- Top of an operator's console. It carries the controls and closes the tray below against rain.
- The tray is 452 mm wide between its side plates and 414.5 mm deep, with a flat lip 24 mm wide all round. A foam seal 9 mm wide lies on the lip, its outer edge 14.5 mm in. Eight standoffs with through threads M5 are pressed into the lip, 10.5 mm inside the tray's edges: three each along the front and rear, 200 mm apart, and one in the middle of each side. They hold the panel 2.8 mm above the lip, which squeezes the 4 mm foam by 30%.
- Controls: nine snap-in rocker switches (cut-out 21.1 × 36.8 mm, bezel 26 × 50 mm); a stop button with a 40 mm head, a speed knob and a pilot lamp, each for a 22.5 mm hole; one meter for a 52.5 mm hole.
- The operator wears gloves and must find the stop button at once.
- It must lift off for wiring.
- 60 a year.

Gloves decide the layout. The rockers stand in staggered rows on one side, with at least 17 mm between bezels. The stop button sits alone near the opposite front corner, with about 60 mm free to its nearest neighbour. Speed knob, lamp and meter share its side.

The sheet is 450 × 414.5 mm, which leaves 1 mm to each side plate. Eight 5.8 mm holes lie 10.5 mm inside the tray's edges. They are outside the foam, so rain that passes them does not reach the tray's opening. The standoffs' threads do run through the lip into the tray, so the screws need liquid thread lock to close them, fresh each time the panel has been off.

I use 2 mm aluminium 5052. It resists rain and is stiff enough between screws for the foam to stay pressed. A laser cuts every opening in one setting, and a changed switch layout costs only a new cutting file.

The part in build123d (millimetres):

```python
"""Console panel, its origin in the middle of its underside.

The y values in the lists count aft from the machine's axle; the operator walks behind the rear edge.
"""

from build123d import *

TUBE = 40
HALF = TUBE / 2
REAR_Y = 1090
FRAME_REAR = REAR_Y + HALF
REAR_PANEL_T = 1.5
LIP_SCREW = 10.5
CONSOLE_W = 452
CONSOLE_REAR = 1526
CONSOLE_FRONT = FRAME_REAR + REAR_PANEL_T
PANEL_T = 2
PANEL_SCREW_X = (-200, 0, 200)
CONSOLE_L = CONSOLE_REAR - CONSOLE_FRONT
PANEL_Y = (CONSOLE_FRONT + CONSOLE_REAR) / 2
ROCKER_HOLE, BUTTON_HOLE, METER_HOLE = (21.1, 36.8), 22.5, 52.5  # Carling V cut-out, IEC 60947-5-1 hole, 52 gauge
RED_ROCKERS, GREEN_ROCKERS = [(-10, 1215), (50, 1215)], [(170, 1215)]
BLACK_ROCKERS = [(105, 1250), (35, 1300), (165, 1305), (75, 1365), (125, 1365), (180, 1420)]
STOP_BUTTON, SPEED_KNOB, PILOT_LAMP, HOUR_METER = (-170, 1190), (-105, 1330), (-105, 1260), (-172, 1370)
CLEARANCE = {3: 3.4, 4: 4.5, 5: 5.5, 6: 6.6, 8: 9, 10: 11, 12: 13.5}
SIDES = (1, -1)
CUT = Mode.SUBTRACT


def holes(points, d):
    """Round holes in the open sketch."""
    with Locations(*points):
        Circle(d / 2, mode=CUT)


def lid_screws(width, depth, middle, columns):
    """Places along the front and rear lips, and then in the middle of each side's."""
    return [(x, middle + s * (depth / 2 - LIP_SCREW)) for x in columns for s in SIDES] + [(s * (width / 2 - LIP_SCREW), middle) for s in SIDES]


PANEL_SCREWS = lid_screws(CONSOLE_W, CONSOLE_L, PANEL_Y, PANEL_SCREW_X)

with BuildPart() as part:
    with BuildSketch():
        RectangleRounded(CONSOLE_W - 2, CONSOLE_L, 3)
        with Locations((0, -PANEL_Y)):
            holes(PANEL_SCREWS, CLEARANCE[5] + 0.3)
            holes([STOP_BUTTON, SPEED_KNOB, PILOT_LAMP], BUTTON_HOLE)
            holes([HOUR_METER], METER_HOLE)
            with Locations(*RED_ROCKERS, *GREEN_ROCKERS, *BLACK_ROCKERS):
                Rectangle(*ROCKER_HOLE, mode=CUT)
    extrude(amount=PANEL_T)

result = part.part
```
